Four long mechanical fingers hang by their root beams from this plate, which covers the palm of a clear hand extension. From the rear of the base block, with y from the centre line, the plate meets the block's front plate at x = 43 to 46 and side walls whose outer faces are at y = ±55. Each root beam is two 2 mm plates, 21 mm between centres, with keys 12 mm long and 2 mm high. The key pairs are centred on (137.7, 54.3), (145.0, 19.8), (145.2, -20.7) and (137.7, -54.3), at 8.5, 2, -4 and -8.5° to x. Two 3 mm spines have 12 mm keys at x = 58, y = ±17. A roller's 3.9 mm spigot turns at (96, 0). Elastic hooks begin at x = 176 and need finger room, so nothing may pass x = 170. A knocked finger puts about 126 N through the plate in its own plane. Twenty are needed a year.

The load lies in the plane of the plate, so thin sheet is enough: 126 N over a beam's width of 23 mm, less its two slots of 2.2 mm, and 2 mm of thickness is about 3.4 MPa. It is laser-cut from 2 mm cast acrylic, and the keys end flush with its top.

Ten slots locate the parts below, each 0.2 mm larger than its key. The cement fills that play, and the slots set each finger's angle without a jig. The outermost two slots pass the flared edges by 0.1 mm and so are open notches; there only the beam's inner key keeps it from shifting outward until the cement sets. The roller's hole is reamed to 4 mm, as it is a bearing.

The plate is 113 mm wide over the side walls. From x = 74 its edges flare at 8.5° along the outer root beams, to 138 mm at the front, so that both plates of each beam are cemented over their full length under it. The front edge is slightly crowned and ends at x = 161, which leaves room to change an elastic.

CAD program (FreeCAD, mm):

```python
"""Palm plate."""

import math

import FreeCAD as App
import Part
from FreeCAD import Vector

THIN = 2  # cast acrylic for link plates, palm and cuff
SHEET = 3  # cast acrylic for the frame and the cord guides
SLOT_PLAY = 0.2  # of a slot over its tab, and of a drilled hole over a stock rod
LEAD_IN = 0.3  # chamfer on pins, rods and holes
CORNER = 1.5  # on outer corners
KNUCKLE_GAP = 0.8
MIDDLE_GAP = 0.6
TIP_GAP = 0.6
TIP_W = SHEET + 2 * THIN
SECOND_W = TIP_W + 2 * (TIP_GAP + THIN)
FIRST_W = SECOND_W + 2 * (MIDDLE_GAP + THIN)
ROOT_W = FIRST_W + 2 * (KNUCKLE_GAP + THIN)
OUTER_X, OUTER_Y, OUTER_FAN = 199, 63.5, 8.5
INNER_X = 207
FINGERS = {  # x, y, fan
    "index": (OUTER_X, OUTER_Y, OUTER_FAN),
    "middle": (INNER_X, 22, 2),
    "ring": (INNER_X, -25, -4),
    "little": (OUTER_X, -OUTER_Y, -OUTER_FAN),
}
KEY, ROOT_KEY_X = 12, -62  # tabs that locate root beams and spines in the palm plate
BLOCK_LENGTH = 46
SPINE_Y = 17
SPINE_KEY_X = 58
PALM_END, PALM_HALF, PALM_CROWN = 159, 56.5, 2
POST_X = 96
POST_SPIGOT = 4


def cos(angle):
    return math.cos(math.radians(angle))


def tan(angle):
    return math.tan(math.radians(angle))


def corners(plate, *points):
    """The plate's upright edges at these points."""
    return [edge for edge in plate.Edges if any(edge.CenterOfMass.isEqual(Vector(x, y, 0), 1e-4) for x, y in points)]


def hole_rims(plate):
    """The edges of a flat plate's round holes, on both faces."""
    return [edge for edge in plate.Edges if edge.isClosed()]


def knuckle_place(x, y, fan):
    return App.Placement(Vector(x, y, 0), App.Rotation(Vector(0, 0, 1), fan))


def palm_outline(rear, rear_half, front, crown):
    """A plate over the width of the palm, with a hole for the cord post; its flared edges lie on the outer root plates."""
    edge = OUTER_Y + ROOT_W / 2 / cos(OUTER_FAN)
    front_half, flare = edge - (OUTER_X - front) * tan(OUTER_FAN), OUTER_X - (edge - PALM_HALF) / tan(OUTER_FAN)
    side = [(front, front_half), (flare, PALM_HALF), (rear, rear_half)]
    points = [Vector(x, y, -THIN / 2) for x, y in side + [(x, -y) for x, y in reversed(side)]]
    sides = Part.makePolygon(points)
    end = Part.Arc(points[-1], Vector(front + crown, 0, -THIN / 2), points[0]).toShape()
    outline = Part.Face(Part.Wire(sides.Edges + [end])).extrude(Vector(0, 0, THIN))
    outline = outline.makeFillet(CORNER, corners(outline, *[(x, way * y) for x, y in (side[0], side[-1]) for way in (1, -1)]))
    return outline.cut(Part.makeCylinder(POST_SPIGOT / 2, 2 * THIN, Vector(POST_X, 0, -THIN)))


def slot(x, y, thickness):
    """A cutter for a tab's slot, centred on x and y."""
    length, width = KEY + SLOT_PLAY, thickness + SLOT_PLAY
    return Part.makeBox(length, width, 2 * THIN, Vector(x - length / 2, y - width / 2, -THIN))


plate = palm_outline(BLOCK_LENGTH - SHEET, PALM_HALF, PALM_END, PALM_CROWN)
for finger in FINGERS.values():
    for y in (-(ROOT_W - THIN) / 2, (ROOT_W - THIN) / 2):
        plate = plate.cut(slot(ROOT_KEY_X, y, THIN).transformed(knuckle_place(*finger).toMatrix()))
for y in (-SPINE_Y, SPINE_Y):
    plate = plate.cut(slot(SPINE_KEY_X, y, SHEET))
plate = plate.makeChamfer(LEAD_IN, hole_rims(plate))

result = plate
Part.show(result)
```
